Wheel for a child's balance bike, the same at front and rear: 40,000 a year.

Datum: the wheel's centre.

- Tyre ISO 47-203 at up to 2.4 bar: bead seat 203 mm across, flanges 220 mm. Car-type valve, hole 8.5 mm, reachable with a pump.
- Two 608 ball bearings, 22 mm outside and 7 wide, with their outer faces 30 mm either side of the centre. A steel sleeve, 12 mm across and 46 long, stands between their inner rings and must be centred while the axle is pushed through. The clamping force must stay in rings and sleeve.
- Fork legs stand 39 mm either side of the centre; keep rotating parts, hub apart, at least 12 mm from them.
- Load: 437 N from the rider, and 1 kN when it hits a kerb.
- Sun, rain and grit.

At this number one moulding for rim, spokes and hub pays. Glass-filled polypropylene is stiff enough and does not rust. It must be a UV-stabilised grade, since plain polypropylene turns brittle in the sun. Two slides form the rim's channel.

The channel is 23 mm wide between 3.5 mm flanges, over a 5 mm bed. The pressure never rests, so the plastic may creep in hot sun; 2.4 bar is the limit. Five spokes are a 3 mm web with a 3 mm rib on both sides, reaching 23 mm from the wheel's mid-plane at the hub and 13 at the rim. That keeps walls even and the ribs 16 mm from the legs. The valve comes out between two spokes.

The bearing seats are 21.9 mm, 0.1 mm tight, which puts about 0.1/22 x 5,500 = 25 MPa in the hub when new. A 12.5 mm hole in the web centres the sleeve. Five ribs inside the hub keep it from tipping; they leave 12.7 mm free at the web and 13.1 near their ends. They end 0.1 mm short of each outer ring, so the inner rings meet the sleeve first.

CAD program (FreeCAD, mm):

```python
"""Wheel. Axis z; the valve hole lies on +x."""

from math import cos, radians, sin, tan
import FreeCAD as App
import Part
from FreeCAD import Vector

RIM_R, BEAD_R, VALVE_HOLE = 110, 101.5, 8.5
RIM_W, RIM_WALL, RIM_BED, WELL_R, WELL_W, WEB_T = 30, 3.5, 5, 97.5, 6, 3
RIM_IN, CHANNEL = BEAD_R - RIM_BED, RIM_W / 2 - RIM_WALL
SPOKES, SPOKE_W, SPOKE_TAPER, RIB_T = 5, 39, 7, 3
WINDOW_R, WINDOW_NOSE, WINDOW_CORNER, VALVE_APEX = 85, 14, 8, 89
RIB_HUB, RIB_RIM = 23, 13  # half heights
HUB_D, HUB_L, DRAFT = 29, 60, 0.6
HUB_RIB_T, SHOULDER_D, SHOULDER_PLAY, SEAT_LEAD = 2.4, 19, 0.1, 1.5  # ribs in the bore stop the outer rings and keep the sleeve from tipping
BEARING_D = 22
BEARING_W = 7
SEAT_TIGHT = 0.1
SLEEVE_HOLE = 12.5
SLEEVE_L = HUB_L - 2 * BEARING_W

ORIGIN, AXIS = Vector(0, 0, 0), Vector(0, 0, 1)


def outline(corners):
    """A closed profile in the XZ plane through corners (x, y, radius)."""
    edges = []
    for i, (x, y, r) in enumerate(corners):
        corner = Vector(x, 0, y)
        neighbours = [corners[j % len(corners)] for j in (i - 1, i + 1)]
        back, ahead = [(Vector(n[0], 0, n[1]) - corner).normalize() for n in neighbours]
        half_angle = back.getAngle(ahead) / 2
        start = corner + back * (r / tan(half_angle))
        if i:
            edges.append(Part.LineSegment(end, start).toShape())
        else:
            first = start
        end = start
        if r:
            middle = corner + (back + ahead).normalize() * (r / sin(half_angle) - r)
            end = corner + ahead * (r / tan(half_angle))
            edges.append(Part.Arc(start, middle, end).toShape())
    edges.append(Part.LineSegment(end, first).toShape())
    return Part.Face(Part.Wire(edges))


def both_sides(half, sx=1, sy=1):
    """Corners from centre line to centre line, completed by their mirror image."""
    return half[1:-1] + [(sx * x, sy * y, r) for x, y, r in half[-2:0:-1]]


def rim_channel():
    """The section of the room between the rim's flanges, as (radius, across)."""
    return outline(both_sides([(WELL_R, 0, 0), (WELL_R, WELL_W / 2, 5), (BEAD_R, WELL_W / 2 + 4.5, 2), (BEAD_R, CHANNEL, 1),
                               (RIM_R, CHANNEL + 0.5, 0), (RIM_R + 1, CHANNEL + 0.5, 0), (RIM_R + 1, 0, 0)], sy=-1))


def window(valve):
    """The opening between two spokes, about the x axis; the valve's has a V-shaped outer edge."""
    flank = radians(180 / SPOKES + SPOKE_TAPER)
    tip = SPOKE_W / 2 * cos(radians(SPOKE_TAPER)) / sin(flank)
    reach = (WINDOW_R ** 2 - (tip * sin(flank)) ** 2) ** 0.5 - tip * cos(flank)
    corners = [Vector(tip + reach * cos(flank), s * reach * sin(flank), -WEB_T) for s in (-1, 1)]
    nose = Vector(tip, 0, -WEB_T)
    edges = [Part.LineSegment(corners[1], nose).toShape(), Part.LineSegment(nose, corners[0]).toShape()]
    if valve:
        apex = Vector(VALVE_APEX, 0, -WEB_T)
        edges += [Part.LineSegment(corners[0], apex).toShape(), Part.LineSegment(apex, corners[1]).toShape()]
    else:
        edges.append(Part.Arc(corners[0], Vector(WINDOW_R, 0, -WEB_T), corners[1]).toShape())
    opening = Part.Face(Part.Wire(edges)).extrude(Vector(0, 0, 2 * WEB_T))
    upright = [e for e in opening.Edges if e.BoundBox.ZLength > WEB_T]
    opening = opening.makeFillet(WINDOW_CORNER, [e for e in upright if abs(e.CenterOfMass.y) > 1])
    upright = [e for e in opening.Edges if e.BoundBox.ZLength > WEB_T]
    return opening.makeFillet(WINDOW_NOSE, [min(upright, key=lambda e: e.CenterOfMass.x)])


lean, under, seat = HUB_L / 2 * tan(radians(DRAFT)), WELL_R - RIM_BED, (BEARING_D - SEAT_TIGHT) / 2
half = [(0, 0, 0), (0, WEB_T / 2, 0), (seat - lean, WEB_T / 2, 1), (seat, SLEEVE_L / 2, 0), (seat, HUB_L / 2 - SEAT_LEAD, 0),
        (seat + 0.5, HUB_L / 2, 0), (HUB_D / 2, HUB_L / 2, 0.5), (HUB_D / 2 + lean, WEB_T / 2, 1),
        (under, WEB_T / 2, 1), (under + 0.1, WELL_W / 2 + 1.5, 4), (RIM_IN - 0.2, WELL_W / 2 + 6, 3), (RIM_IN + 0.1, RIM_W / 2 + 1, 2),
        (RIM_R - 0.2, RIM_W / 2, 2), (RIM_R, CHANNEL + 0.5, 0), (RIM_R, 0, 0)]
wheel = outline(both_sides(half, sy=-1)).revolve(ORIGIN, AXIS, 360)

stop_h = SLEEVE_L / 2 - SHOULDER_PLAY
inset = stop_h * tan(radians(DRAFT))
x1, x2 = SLEEVE_HOLE / 2 + 0.1, seat + 1.1
# the wedge narrows along y, so it is stood up along z
stop = Part.makeWedge(
    x1, 0, -HUB_RIB_T / 2, -HUB_RIB_T / 2 + inset, x1 + inset,
    x2, stop_h, HUB_RIB_T / 2, HUB_RIB_T / 2 - inset, x2 - inset,
).rotated(ORIGIN, Vector(1, 0, 0), 90)
# clears the bearing's seal and inner ring
stop = stop.cut(Part.makeCone(SLEEVE_HOLE / 2, SHOULDER_D / 2, 3, Vector(0, 0, SLEEVE_L / 2 - 3)))
stop = stop.fuse(stop.mirror(ORIGIN, AXIS))
for k in range(SPOKES):
    wheel = wheel.fuse(stop.rotated(ORIGIN, AXIS, k * 360 / SPOKES))
wheel = wheel.cut(Part.makeCylinder(SLEEVE_HOLE / 2, 2 * HUB_L, Vector(0, 0, -HUB_L)))

sections = []
for r, high in ((HUB_D / 2 - 0.5, RIB_HUB), (RIM_IN + 1, RIB_RIM)):
    tip = RIB_T / 2 - high * tan(radians(1))
    points = [(RIB_T / 2, 0), (tip, high), (-tip, high), (-RIB_T / 2, 0), (-tip, -high), (tip, -high)]
    sections.append(Part.makePolygon([Vector(r, y, z) for y, z in points + points[:1]]))
rib = Part.makeLoft(sections, True, True)
for k in range(SPOKES):
    wheel = wheel.fuse(rib.rotated(ORIGIN, AXIS, (k + 0.5) * 360 / SPOKES))

for k in range(SPOKES):
    wheel = wheel.cut(window(k == 0).rotated(ORIGIN, AXIS, k * 360 / SPOKES))
wheel = wheel.cut(rim_channel().revolve(ORIGIN, AXIS, 360))
wheel = wheel.cut(Part.makeCylinder(VALVE_HOLE / 2, RIM_R - WINDOW_R, Vector(WINDOW_R, 0, 0), Vector(1, 0, 0)))

result = wheel
Part.show(result)
```
